Integrators want compressed air and their own sockets near the elbow of our printing robot. Give them a place to mount these under the elbow housing.

Datum: centre of the housing's pad, which faces down and measures 44 mm front to back by 90 mm across. It has two M8 threads, 25 mm either side of the centre, across the arm.

To be carried, all facing forward:
- one bulkhead air fitting, M16 thread with 22 mm nuts; its 12 mm hose comes down on the left, about 140 mm from the pad's centre;
- five spare places for 22 mm round sockets;
- two spare openings of 28 by 28 mm.

Cables and hoses brush against the part while the arm moves, and it is hosed down with the machine. Loads are hand forces on plugs. One per robot, 40 a year.

A horizontal pad and forward-facing sockets call for an angle, so one sheet of 5 mm S235 is laser-cut and bent once.

The short leg lies under the pad on its two M8 screws. The long leg hangs 62.5 mm ahead of the pad's centre and reaches 170 mm down. The plate is 230 mm wide and set off to the left, where the hose arrives: it runs from 45 mm right to 185 mm left of the centre. The air fitting sits 140 mm left and 98 mm down.

The round holes in a row stand at least 45 mm apart, centre to centre, so there is room for nuts and fingers. The two square windows lie above them, their top edge 18 mm clear of the bend, so that bending doesn't pull them out of shape.

The five socket holes are 22.5 mm wide. A hole of 22.0 mm would leave a 22 mm socket no play: it needs 22.3 to 22.7 mm.

The far edge overhangs the nearer screw by 160 mm, which is why I don't go thinner. Tumbling rounds all edges before plating, as hoses rub here. The plate gets 12 µm of zinc, black-passivated, because steel that is only blackened rusts when it is hosed down.

The part in CadQuery (millimetres):

```python
"""Socket plate. x points forward, y to the left, z up; the centre of the housing's pad is at (0, 45, 0)."""

import cadquery as cq

CLEAR = {3: 3.4, 4: 4.5, 5: 5.5, 6: 6.6, 8: 9, 10: 11, 12: 13.5, 14: 15.5, 16: 17.5, 20: 22, 24: 25}


def bend_radius(t):
    return 1.5 * t


# Tumbled, then plated with 0.012 of zinc and black-passivated
SOCKET_FACE, AIR_OUTLET = 62.5, (185, -98)
back, bottom, t, length = -20, -170, 5, 230
inner = bend_radius(t)
outer = inner + t

sheet = (
    cq.Workplane("XZ")
    .moveTo(back, 0)
    .lineTo(SOCKET_FACE - outer, 0)
    .radiusArc((SOCKET_FACE, -outer), outer)
    .lineTo(SOCKET_FACE, bottom)
    .lineTo(SOCKET_FACE - t, bottom)
    .lineTo(SOCKET_FACE - t, -outer)
    .radiusArc((SOCKET_FACE - outer, -t), -inner)
    .lineTo(back, -t)
    .close()
    .extrude(-length)
)

pad_holes = (
    cq.Workplane("XY", origin=(0, 45, 0))
    .pushPoints([(0, -25), (0, 25)])
    .circle(CLEAR[8] / 2)
    .extrude(-6)
)

socket_holes = (
    cq.Workplane("YZ", origin=(SOCKET_FACE, 0, 0))
    .pushPoints([(60, -98), (115, -98), (110, -145), (155, -145), (200, -145)])
    .circle(22.5 / 2)  # 22 mm sockets need 22.3 to 22.7
    .extrude(-6)
)

air_hole = (
    cq.Workplane("YZ", origin=(SOCKET_FACE, 0, 0))
    .moveTo(*AIR_OUTLET)
    .circle(16.5 / 2)
    .extrude(-6)
)

SOCKET_WINDOWS = (
    cq.Workplane("YZ", origin=(57, 0, -45))
    .pushPoints([(65, 0), (115, 0)])
    .rect(28, 28)
    .extrude(6)
    .edges("|X")
    .fillet(2)
)

result = sheet.cut(pad_holes).cut(socket_holes).cut(air_hole).cut(SOCKET_WINDOWS)
```
